A seed-sowing rover rolls on four wheels, and the distance between hills of seed follows from their size, so the outside diameter is fixed at 132 mm. This part is the tread and cushion. It goes on a plain aluminium rim, 104 mm in diameter and 37 mm wide, and must not overhang it. A driven wheel passes up to 4 N m, and a bump can load one wheel with 350 N. The ground is firm, damp soil, sometimes paving, in full sun. Eighty are needed a year.

Between a 104 mm rim and a 132 mm tread there are 14 mm to fill, which suits a solid ring: it can't puncture, and it keeps its diameter better than an air tyre. I choose natural rubber for its resilience and wear, though sun will age it.

Eighty identical rings a year justify a simple press mould. It parts in the middle of the tread, and the section is the same on both sides. The ring is 34 mm wide, inside the rim's 37, with 4 mm radii at the tread's edges and a fine groove in each sidewall.

The bore is 104.1 mm, which leaves 0.05 mm all round for adhesive, but only on paper: a moulded rubber bore of this size scatters by about 0.5 mm either way, so a ring can be 0.6 mm loose on the rim or 0.4 mm tight. A tight one stretches on. For the loose ones the adhesive must be an elastic kind that fills 0.3 mm all round. At 4 N m the bond carries 77 N over 11,100 mm², under 0.01 MPa, so no ribs are needed on the rim. The tread is plain. That keeps the mould simple but limits grip on wet soil, which has to be tested.

The model, in CadQuery:

```python
"""Tyre."""

import cadquery as cq

WHEEL_R = 66
RIM_R = 52
TYRE_W = 34
TYRE_EDGE = 4
TYRE_SEAM_R, TYRE_SEAM = 61, 0.6


def shifted(points, z, way=1):
    return [(x, z + way * y) for x, y in points]


tyre = (
    cq.Workplane("XY")
    .circle(WHEEL_R)
    .extrude(TYRE_W)
    .edges("%CIRCLE")
    .fillet(TYRE_EDGE)
    .faces(">Z")
    .workplane()
    .hole(2 * (RIM_R + 0.05))
)

seam = [(TYRE_SEAM_R - TYRE_SEAM, 0), (TYRE_SEAM_R + TYRE_SEAM, 0), (TYRE_SEAM_R, TYRE_SEAM)]
for z, inward in ((0, 1), (TYRE_W, -1)):
    groove = (
        cq.Workplane("XZ")
        .polyline(shifted(seam, z, inward))
        .close()
        .revolve(360, (0, 0, 0), (0, 1, 0))
    )
    tyre = tyre.cut(groove)  # where the tread meets the sidewall

result = tyre
```
